We need a control knob that a patient with one weak hand can turn and read. Two go on each unit, so 10,000 a year.

Take the panel's front face as z = 0. The knob turns a 6 mm potentiometer shaft, flatted to 4.5 mm, whose end stands at z = +6. The flat starts at z = -3.5, and the potentiometer's 7 mm collar ends at z = -4. The panel is 2.5 mm thick and has a 27.6 mm hole round the shaft. Marks round the hole show the setting over 300°; the knob's own mark must point away from the shaft's flat.

Turning takes about 0.01 N m. The knob must not rattle or work loose, and crumbs should not find a wide gap. It should look like metal.

A light turning load and a metal look suit moulded ABS with silver paint.

The skirt is 26 mm across and reaches 3 mm below the panel's face, so no gap shows under the knob and 0.8 mm stays free all round. Above the panel it stands 8 mm high and narrows to 24.5 mm. Twenty shallow grooves give a weak hand some grip. A groove in the top is the pointer.

The body is a shell round a central hub, 1.8 to 1.9 mm thick in its skirt and 2 mm in its top. This avoids a solid core. Behind the shaft's flat a round hub would still be 2.7 to 2.9 mm thick, and could leave a sink mark in the painted top as it cools. So the hub's outside has a flat on that side, 2.8 mm from the axis at the mouth and 3 mm at the root. That leaves a wall of 1.2 to 1.4 mm, as on the round side of the bore. The hub's bore is 9 mm deep, so it bottoms on the shaft's end and sets the height by itself. It is 0.3 mm wider than the shaft and has draft. Four small ribs without draft stand 0.1 mm into the shaft's outline: they crush as the knob is pushed on and take up the play, without a screw.

CAD program (OpenSCAD, mm):

```openscad
// Knob. z = 0 is the panel's face; the pointer looks along +x.

$fn = 96;

KNOB_D = 26;
KNOB_TOP_D = 24.5;
KNOB_HIGH = 8;
KNOB_SUNK = 3;
KNOB_RIBS = 20;
CONTROL_DEEP = 14;
POT_LONG = 20;
// flatted potentiometer shaft; how far each rib of a knob stands into it
SHAFT_D = 6;
SHAFT_FLAT = 4.5;
CRUSH = 0.1;

top = KNOB_HIGH;
r = KNOB_TOP_D / 2;
wall = 1.8;
deep = POT_LONG - CONTROL_DEEP + KNOB_SUNK;
rib = 0.5;
eps = 0.01;

// Bore for a shaft with one flat, which looks to -x; it narrows upwards by the angle taper.
module flatted(d, flat, deep, taper) {
    t = tan(taper);
    x = d / 2 - flat;
    intersection() {
        translate([0, 0, -eps])
            cylinder(r1 = d / 2 + eps * t, r2 = d / 2 - deep * t, h = deep + eps);
        rotate([90, 0, 0])
            linear_extrude(2 * d, center = true)
                polygon([[x - t, -1], [d, -1], [d, deep + 1], [x + (deep + 1) * t, deep + 1]]);
    }
}

// Ring-shaped hollow between hub and skirt, with a rounded ceiling; it runs on below the knob.
module hollow() {
    ceiling = top - 2.4;
    low = -2 * KNOB_SUNK - ceiling;
    offset(r = wall / 2) offset(delta = -wall / 2)
        polygon([[KNOB_D - wall - r, low], [r - wall, ceiling], [4.5, ceiling], [2 * 4.3 - 4.5, low]]);
}

module body() {
    rotate_extrude()
        difference() {
            polygon([
                [0, top - 0.4], [r - 2, top - 0.4], [r - 1.6, top], [r - 0.7, top], [r, top - 0.7],
                [KNOB_D / 2, -KNOB_SUNK], [0, -KNOB_SUNK]
            ]);
            hollow();
        }
}

module crush_rib() {
    rotate_extrude()
        polygon([[0, 0], [rib / 3, 0], [rib, 1.2], [rib, deep + eps], [0, deep + eps]]);
}

difference() {
    body();

    // Grip flutes
    for (i = [0 : KNOB_RIBS - 1])
        rotate([0, 0, (i + 0.5) * 360 / KNOB_RIBS])
            translate([KNOB_D / 2 + 0.5, 0, -KNOB_SUNK])
                rotate([0, -3.5, 0])
                    cylinder(r = 1, h = 30, center = true);

    // Pointer
    translate([0, 0, top - 0.8])
        linear_extrude(1)
            hull()
                for (side = [-1, 1])
                    translate([7 + side * 2.2, 0]) circle(d = 1.2);

    // Behind the shaft's flat the hub is flat outside too, so that no thick wall sinks the top. A bevel saves a sharp corner at its root
    rotate([90, 0, 0])
        linear_extrude(12, center = true)
            polygon([
                [-2.8, -KNOB_SUNK - eps], [-2.8, -KNOB_SUNK], [-3, top - 2.9], [-3.5, top - 2.4],
                [-6, top - 2.4], [-6, -KNOB_SUNK - eps]
            ]);

    // The bore bottoms on the shaft's end, and four ribs without draft crush on the shaft
    translate([0, 0, -KNOB_SUNK])
        flatted(SHAFT_D + 0.3, SHAFT_FLAT + 0.3, deep, 0.55);
}
for (side = [-1, 1])
    translate([0, 0, -KNOB_SUNK]) {
        translate([SHAFT_D / 2 - SHAFT_FLAT - rib + CRUSH, side * 1.6, 0])
            crush_rib();
        rotate([0, 0, side * 45])
            translate([SHAFT_D / 2 + rib - CRUSH, 0, 0])
                crush_rib();
    }
```
